In a delivery robot a 5.5 kg battery, 150 mm wide and 195 mm long, is pushed up from below through the base plate, and this piece holds it at the top and sides, also when the robot lies on its side in a van (54 N). From the base plate's upper face the battery's top is 115 mm up, with foam pads above it that are 10 mm thick when free and should end at 6 to 7 mm; the next plate is 148 mm up. A router 22 mm high, with four M3 threads on 60 x 50 mm in its underside, has to sit between the two, and openings for moving arms begin 104 mm either side of the centre; 300 a year.

The battery enters from below, so the piece must be open underneath: a top-hat strip over it. Laser-cut 1.5 mm DC01 with four bends makes that without a tool of its own.

The legs are 151 mm apart inside, 0.5 mm clear of the battery on each side. The crown's underside is 121.5 mm up, so the pads are squeezed to 6.5 mm. The router stands on the crown and ends 145 mm up, 3 mm below the next plate. Its four screws come through 3.4 mm holes from underneath, before the bridge goes in.

The feet turn outward to 196 mm overall, 6 mm short of the arm openings on each side, and have four holes for M4 screws.

The strip is 96 mm wide. If one leg alone held the battery with the robot on its side, 54 N at 57 mm up would give 3.1 N m on 36 mm³, or 86 MPa. That is under the steel's yield, and the other leg helps through the crown.

The model, in CadQuery:

```python
"""Battery bridge."""

import cadquery as cq


def grid(width, depth, x=0, y=0):
    return [(x + i * width / 2, y + j * depth / 2) for j in (-1, 1) for i in (1, -1)]


clear = {3: 3.4, 4: 4.5, 5: 5.5, 6: 6.6, 8: 9, 10: 10.5}
base_z = 43
base_t = 5
base_top = base_z + base_t
battery_size = (150, 195, 116)
battery_play = 0.5
foot_size = (30, 90, 4)
pad_size = (30, 90, 10)
pad_squeeze = 3.5
battery_z = base_z + foot_size[2]
battery_top = battery_z + battery_size[2]
bridge_t, bridge_w, bridge_inside, bridge_length, bridge_holes = 1.5, 96, battery_size[0] + 2 * battery_play, 196, grid(178, 70)
bridge_z = battery_top + pad_size[2] - pad_squeeze
router_holes = grid(60, 50)


def half_hat(t, inside, length, rise):
    """The right half section of a top hat whose feet stand on 0 and whose crown's underside is at rise; the inside radius is t."""
    wall = inside / 2
    return (
        cq.Workplane("XZ")
        .moveTo(0, rise)
        .lineTo(wall - t, rise)
        .tangentArcPoint((t, -t))
        .lineTo(wall, 2 * t)
        .tangentArcPoint((2 * t, -2 * t))
        .lineTo(length / 2, 0)
        .lineTo(length / 2, t)
        .lineTo(wall + 2 * t, t)
        .tangentArcPoint((-t, t))
        .lineTo(wall + t, rise - t)
        .tangentArcPoint((-2 * t, 2 * t))
        .lineTo(0, rise + t)
        .close()
    )


rise = bridge_z - base_top
bridge = (
    half_hat(bridge_t, bridge_inside, bridge_length, rise)
    .extrude(bridge_w / 2, both=True)
    .mirror("YZ", union=True)
)
bridge = (
    bridge.copyWorkplane(cq.Workplane("XY", origin=(0, 0, bridge_t)))
    .pushPoints(bridge_holes)
    .hole(clear[4], bridge_t)
)
bridge = (
    bridge.copyWorkplane(cq.Workplane("XY", origin=(0, 0, rise + bridge_t)))
    .pushPoints(router_holes)
    .hole(clear[3], bridge_t)
)

result = bridge
```
